After a trip, a small lever in the breaker's mechanism lies folded and has to swing back until its catch drops in. We need a spring that takes it home.

The lever turns on a rivet above a carrier plate, with 4.4 of height between them. A boss of 3.4 diameter on the plate surrounds the rivet. Look down from the lever's side, with the rivet as zero. A post of 2.1 diameter stands on the plate 7.97 away; call that direction 0 degrees. The lever has a peg, 1.6 in diameter and 1.5 long, pointing down at 4.16 from the rivet and 126 degrees counterclockwise from the post.

When it folds, the lever turns up to 57 degrees clockwise from there. Give it at least 2.5 N mm at home and no more than 6 N mm folded, because this spring works against the trip. 2,000,000 a year, please.

The lever turns through a large angle in a very small space, so I choose a torsion spring round the boss. It is left-handed: the lever folds clockwise, and only a left-hand coil is wound tighter by that.

The wire is 0.35 mm spring steel, 6.35 turns at a mean diameter of 4.2 and a pitch of 0.55. That stands about 3.8 high in the 4.4 available. The rate is 206,000 x 0.35⁴ / (64 x 4.2 x 6.35) = 1.8 N mm per radian. Fitted 95 degrees from its free shape it gives 3.0 N mm at home, and folded by 57 degrees more 4.8 N mm.

Many turns keep the rate low, so the torque rises little as the lever folds. The bore shrinks from 3.85 to about 3.75 and still clears the boss. Straight legs of 7.6 and 3.6 run just past the post and the peg.

CAD program (CadQuery, mm):

```python
"""Reset spring, drawn as fitted with the lever at home.

Wind it to its free shape: 95 degrees less, so 6.09 turns at a mean diameter of 4.38.
Z is the rivet's axis, up toward the lever, from 0.35 above the plate; X lies 65 degrees clockwise from the post.
"""

import cadquery as cq

RESET_WIRE = 0.35
RESET_R = 2.1
RESET_TURNS = 6.35
RESET_PITCH = 0.55
RESET_LEGS = (7.6, 3.6)

d = RESET_WIRE
radius = RESET_R
turns = RESET_TURNS
pitch = RESET_PITCH
legs = RESET_LEGS
left = True

helix = cq.Wire.makeHelix(pitch, pitch * turns, radius, lefthand=left)
coil = (
    cq.Workplane("XZ")
    .center(radius, 0)
    .circle(d / 2)
    .sweep(helix, isFrenet=True)
)

ends = sorted(coil.faces("%PLANE").vals(), key=lambda f: f.Center().z)
for end, leg in zip(ends, legs):
    coil = coil.union(
        cq.Workplane(obj=cq.Solid.extrudeLinear(end, end.normalAt() * leg))
    )

result = coil
```
